A robot's torso bay, 120 mm wide and 400 mm long, gets a base that carries eleven servos, a circuit board and the arm of a hand. One a year; keep it light.

Origin: the rack's centreline, on the front profile's slot; y runs rearward. The base lies flat on two cross profiles and is fixed by M5 screws at (−20, 0), (38, 0) and (33, 296). On top stand:

- the arm's foot, 18 mm long and centred on y = 0, on M4 screws at (14.5, 0) and (25.5, 0)
- four board standoffs, M3, at x = ±43, y = 15 and 68
- twelve deck standoffs, M3, at x = ±44.5, y = 91, 155.5, 177, 241.5, 263 and 327.5

The servos hang between the deck standoffs and end 12 mm or more above the profiles. The hand's keys load the arm with about 4 N·m.

Everything stands on one plane, so a flat plate is enough: 4 mm 6061-T6, 97 mm wide and 340.5 mm long. The outline, windows and M5 holes are laser-cut, and the screw holes are then countersunk on a drill. A single plate needs no tooling this way.

The plate lies on the profiles, so no screw head may stand out below. All M3 and M4 screws go in from underneath, countersunk.

Four windows under the board and the servos leave a frame along the standoffs. They remove about 19,600 mm², or 212 g, and the plate weighs about 140 g. Their corners are rounded at 8 mm. At the front a solid strip 25 mm deep remains, because the arm's foot bears there between two of the M5 screws. The last window is shifted to the left to leave metal round the rear M5 hole. The left front corner is cut off by 20 mm.

CAD program (CadQuery, mm):

```python
"""Rack base, its underside at z = 0. Here y is 93 mm more than in the brief: the front profile's slot lies at y = 93."""

import cadquery as cq

CLEAR = {2: 2.2, 2.5: 2.7, 3: 3.4, 4: 4.5, 5: 5.5}
SINK = 2.25  # a countersink's diameter, in screw diameters: ISO 10642
ARM_X = 20
ARM_Y1 = 102
FOOT_L = 18
FOOT_SCREWS = [(ARM_X + dx, ARM_Y1 - FOOT_L / 2) for dx in (-5.5, 5.5)]
SERVO_L = 40.4
SERVO_NEAR = 10.1
SERVO_MID = SERVO_L / 2 - SERVO_NEAR
RACK_W = 97
RACK_R = 4
BASE_T = 4
BASE_CORNER = 20
SERVO_PITCH = 22
ROW_PITCH = 86
FIRST_ROW = 207
ROWS = [["index base", "middle base", "ring middle", "little base"],  # the joint that each servo drives, row by row; the last row has a spare place
        ["index swing", "middle middle", "little middle", "little swing"],
        ["thumb", "index middle", "middle outer"]]
COLUMN_X = [(k - 1.5) * SERVO_PITCH for k in range(4)]
ROW_Y = [FIRST_ROW + k * ROW_PITCH for k in range(len(ROWS))]
RAIL_Y = -23
RAIL_T = 8
POST_X = 44.5
REAR_POST_Y = 41.5
RAIL_POSTS, REAR_POSTS = ([(x, y) for x in (-POST_X, POST_X)] for y in (RAIL_Y, REAR_POST_Y))
DECK_POSTS = RAIL_POSTS + REAR_POSTS
DECK_END = REAR_POST_Y + RAIL_T / 2
TORSO_HOLES = [(x, ARM_Y1 - FOOT_L / 2) for x in (-20, 38)] + [(COLUMN_X[-1], ROW_Y[2] + SERVO_MID)]  # for M5 screws into the torso's profiles; the last lies under the spare servo place
BASE_WINDOWS = [(0, 142, 74, 66), *[(0, y + 15, 76, 74) for y in ROW_Y[:2]], (-7, ROW_Y[2] + 8, 62, 60)]  # x, y, width, length
BOARD_Y0 = -27
BOARD_Y1 = 34
BOARD_Y = 131
BOARD_HOLES = [(x, y) for x in (-43, 43) for y in (BOARD_Y0 + 4, BOARD_Y1 - 4)]


def countersunk(body, d, spots):
    """Countersunk screw holes from the underside, where the workplane's y points along -y."""
    return (
        body.faces("<Z").workplane(origin=(0, 0, 0))
        .pushPoints([(x, -y) for x, y in spots])
        .cskHole(CLEAR[d], SINK * d, 90)
    )


POSTS = [(x, row_y + y) for row_y in ROW_Y for x, y in DECK_POSTS]
BOARD_POSTS = [(x, BOARD_Y + y) for x, y in BOARD_HOLES]

left, front, end = -RACK_W / 2, ARM_Y1 - FOOT_L, ROW_Y[-1] + DECK_END
base = (
    cq.Workplane("XY")
    .polyline([(left, front + BASE_CORNER), (left + BASE_CORNER, front), (-left, front), (-left, end), (left, end)])
    .close()
    .extrude(BASE_T)
    .edges("|Z").fillet(RACK_R)
    .faces(">Z").workplane(origin=(0, 0, 0))
    .pushPoints(TORSO_HOLES)
    .hole(CLEAR[5])
)
for x, y, width, length in BASE_WINDOWS:
    window = (
        cq.Workplane("XY")
        .center(x, y)
        .rect(width, length)
        .extrude(BASE_T)
        .edges("|Z").fillet(2 * RACK_R)
    )
    base = base.cut(window)
base = countersunk(base, 3, POSTS + BOARD_POSTS)
base = countersunk(base, 4, FOOT_SCREWS)

result = base
```
